- Rear end of a transformer's single output turn. It joins two copper cylinders electrically, for 600 A at 30 to 80 kHz, and gives each its own water connection. The two streams must not meet here.
- Datum: midway between the cylinders' axes, on the bridge's front face.
- Cylinders: 38 mm outside, 36 inside, 41 either side, entering 3 from the front. Inside each, a 32 mm sleeve runs through to a plane 14 behind the datum. Water at up to 5 bar flows between them.
- Hose nipples: 8 mm stems, 3 long, pointing down, 41 either side. Their shoulders are 24 below the datum and 7 behind it. Hoses with clips, 13 across, hang from them.
- An upright touches the front face, tapped M5 at 11 either side, 51.5 below. The two screws carry about 35 N.
- Insulating discs are cemented to the back round the sleeves.
- All joints here are made before any heat-sensitive part is fitted.
- One a machine, 1,000 a year.

Solid copper, 14 mm thick, carries the current across and leaves room for the water. From the front, each end has a 3 mm socket for the cylinder, then 8 mm of gallery, then 3 mm of land round the sleeve. Between the two sockets 43.8 mm of copper remains, so the streams stay apart.

A 6 mm hole, 8 mm deep, leads up from each nipple's seat into the gallery at mid-thickness. The seats are 0.2 mm larger than the parts. Everything is silver-brazed, since nothing nearby can suffer from the heat yet.

The body is 130 x 48 mm with corners of 15 mm radius, which leaves 4.9 mm of copper round each socket. Its lower edge is where the nipples' shoulders must sit.

A tab in the middle reaches down to the upright's two screws. It is only 40 mm wide, so it clears the hoses and their clips by about 14 mm a side. Radii of 9 mm ease its corners, inside and out. The outline and the seats for cylinders and sleeves are milled from the front, the nipples' seats and holes are bored from below, and the back is faced flat for the discs.

The part in CadQuery (millimetres):

```python
"""Bridge. Its front face lies at z = 0 and its back at z = -14; y points up, and the brief's datum lies at y = 179."""

import cadquery as cq

CLEAR = {3: 3.4, 4: 4.5, 5: 5.5, 6: 6.6, 8: 9}
HOSE_BORE = 8
FITTING_BORE = 6
CORE_X, CORE_Z = 41, 179
CYLINDER_D = 38
CYLINDER_WALL = 1
SLEEVE_D = 32
BRAZE_GAP = 0.2
BRAZE_DEPTH = 3
BLOCK_T = 14
BLOCK_R = 24
BRIDGE_SCREW_X = 11
MOUNT_Z = 127.5
BRIDGE_R, BRIDGE_TAB_W, BRIDGE_TAB_END, BRIDGE_TAB_R = 15, 40, 9, 9


def pair(spot, apart):
    return [(spot[0] + way * apart / 2, spot[1]) for way in (-1, 1)]


NIPPLE_Z = CORE_Z - BLOCK_R
NIPPLE_DRILL_L = 8
JACKET_STEPS = [(CYLINDER_D + BRAZE_GAP, BRAZE_DEPTH), (CYLINDER_D - 2 * CYLINDER_WALL, BLOCK_T - BRAZE_DEPTH), (SLEEVE_D + BRAZE_GAP, BLOCK_T)]
NIPPLE_SEATS = cq.Workplane("XZ", origin=(0, NIPPLE_Z, -BLOCK_T / 2))

tab_l = CORE_Z - MOUNT_Z
tab = (
    cq.Workplane("XY")
    .center(0, MOUNT_Z - BRIDGE_TAB_END + tab_l / 2)
    .rect(BRIDGE_TAB_W, tab_l)
    .extrude(-BLOCK_T)
)
bridge = (
    cq.Workplane("XY")
    .center(0, CORE_Z)
    .rect(2 * (CORE_X + BLOCK_R), 2 * BLOCK_R)
    .extrude(-BLOCK_T)
    .edges("|Z")
    .fillet(BRIDGE_R)
    .union(tab)
    .edges("|Z")
    .filter(lambda e: abs(e.Center().x) < CORE_X)
    .fillet(BRIDGE_TAB_R)
)

for d, depth in JACKET_STEPS:
    bridge = (
        bridge.copyWorkplane(cq.Workplane("XY"))
        .pushPoints(pair((0, CORE_Z), 2 * CORE_X))
        .hole(d, depth)
    )

bridge = (
    bridge.copyWorkplane(NIPPLE_SEATS)
    .pushPoints(pair((0, 0), 2 * CORE_X))
    .cboreHole(FITTING_BORE, HOSE_BORE + BRAZE_GAP, BRAZE_DEPTH, NIPPLE_DRILL_L)
    .copyWorkplane(cq.Workplane("XY"))
    .pushPoints(pair((0, MOUNT_Z), 2 * BRIDGE_SCREW_X))
    .hole(CLEAR[5], BLOCK_T)
)

result = bridge
```
